- Sets how far a pair of small pliers can close: it runs through one shank and lands on the other.
- Heights are from the closing line, positive toward the tapped shank. The M3 × 0.5 hole runs from 1.7 to 6.4 mm, 13 mm behind the pivot.
- The landing is a flat 4 mm wide. The tip must reach from −2.2 to −3.8 mm, for edge gaps of 0 to 2 mm, and the flat tilts up to 3.6° either way over that range.
- A lock nut 4.8 mm high sits on the shank at 6.4 mm. It needs some slack under the screw's head at every setting.
- Turned by bare fingers, to 0.05 mm at the edges, which move 1.24 times as far as the screw.
- End load in a hard squeeze: 1,150 N.
- Bench use, lightly oiled; 3,000 a year.

At the deepest setting, tip to nut top is 3.8 + 6.4 + 4.8 = 15 mm. A 16 mm stem leaves 1 mm of slack for the nut.

Since the landing tilts, the tip is a dome of 12 mm radius. At 3.6° it touches 12 × sin 3.6° = 0.75 mm off the axis. This bends the screw, so it is 42CrMo4, quenched and tempered to 39 HRC. I still estimate first yield at only about 1,370 N, a margin of 1.2 that a test must confirm.

A step of 0.05 mm at the edges is 29° of turn. On a 13 mm disc that is 3.3 mm at the rim, easy to judge by finger. The disc has a straight knurl and stands on a 2.3 mm collar, which keeps it apart from the nut.

Everything is turned, knurled and threaded from bar in one chucking, with a 1 mm relief behind the thread.

The model, in FreeCAD:

```python
"""Stop screw."""

from math import asin, cos, sin, sqrt

import FreeCAD as App
import Part
from FreeCAD import Vector

THREAD_D = 3
THREAD_L = 16
TIP_R, RELIEF_D, RELIEF_W = 12, 2.3, 1  # domed tip and thread relief
KNOB_D, KNOB_T, KNOB_CHAMFER = 13, 2.5, 0.3
COLLAR_D, COLLAR_L = 4.6, 2.3
KNURLS, KNURL_D, KNURL_DEPTH = 56, 1, 0.14  # a rolled straight knurl, drawn with shallow round flutes
DOME_H = TIP_R - sqrt(TIP_R**2 - RELIEF_D**2 / 4)
TIP_H = DOME_H + (THREAD_D - RELIEF_D) / 2  # with the chamfer that starts the thread


def knob():
    """A knurled disc on a collar, which stands on z = 0."""
    disc = Part.makeCylinder(KNOB_D / 2, KNOB_T, Vector(0, 0, COLLAR_L))
    rims = [edge for edge in disc.Edges if isinstance(edge.Curve, Part.Circle)]
    disc = disc.makeChamfer(KNOB_CHAMFER, rims)
    flute = Part.makeCylinder(
        KNURL_D / 2, KNOB_T, Vector((KNOB_D + KNURL_D) / 2 - KNURL_DEPTH, 0, COLLAR_L)
    )
    # neighbouring flute circles overlap, so every other one is cut at a time
    for start in (0, 1):
        flutes = [
            flute.rotated(Vector(0, 0, 0), Vector(0, 0, 1), i * 360 / KNURLS)
            for i in range(start, KNURLS, 2)
        ]
        disc = disc.cut(flutes)
    collar = Part.makeCylinder(COLLAR_D / 2, COLLAR_L)
    return disc.fuse(collar)


half_angle = asin(RELIEF_D / 2 / TIP_R) / 2  # to the middle of the dome's arc

outline = Part.makePolygon(
    [
        Vector(0, 0, -THREAD_L),
        Vector(0, 0, 0),
        Vector(RELIEF_D / 2, 0, 0),
        Vector(RELIEF_D / 2, 0, -RELIEF_W),
        Vector(THREAD_D / 2, 0, -RELIEF_W),
        Vector(THREAD_D / 2, 0, TIP_H - THREAD_L),
        Vector(RELIEF_D / 2, 0, DOME_H - THREAD_L),
    ]
)
dome = Part.Arc(
    Vector(RELIEF_D / 2, 0, DOME_H - THREAD_L),
    Vector(TIP_R * sin(half_angle), 0, TIP_R * (1 - cos(half_angle)) - THREAD_L),
    Vector(0, 0, -THREAD_L),
).toShape()
profile = Part.Face(Part.Wire(outline.Edges + [dome]))
stem = profile.revolve(Vector(0, 0, 0), Vector(0, 0, 1), 360)

result = knob().fuse(stem).removeSplitter()
Part.show(result)
```
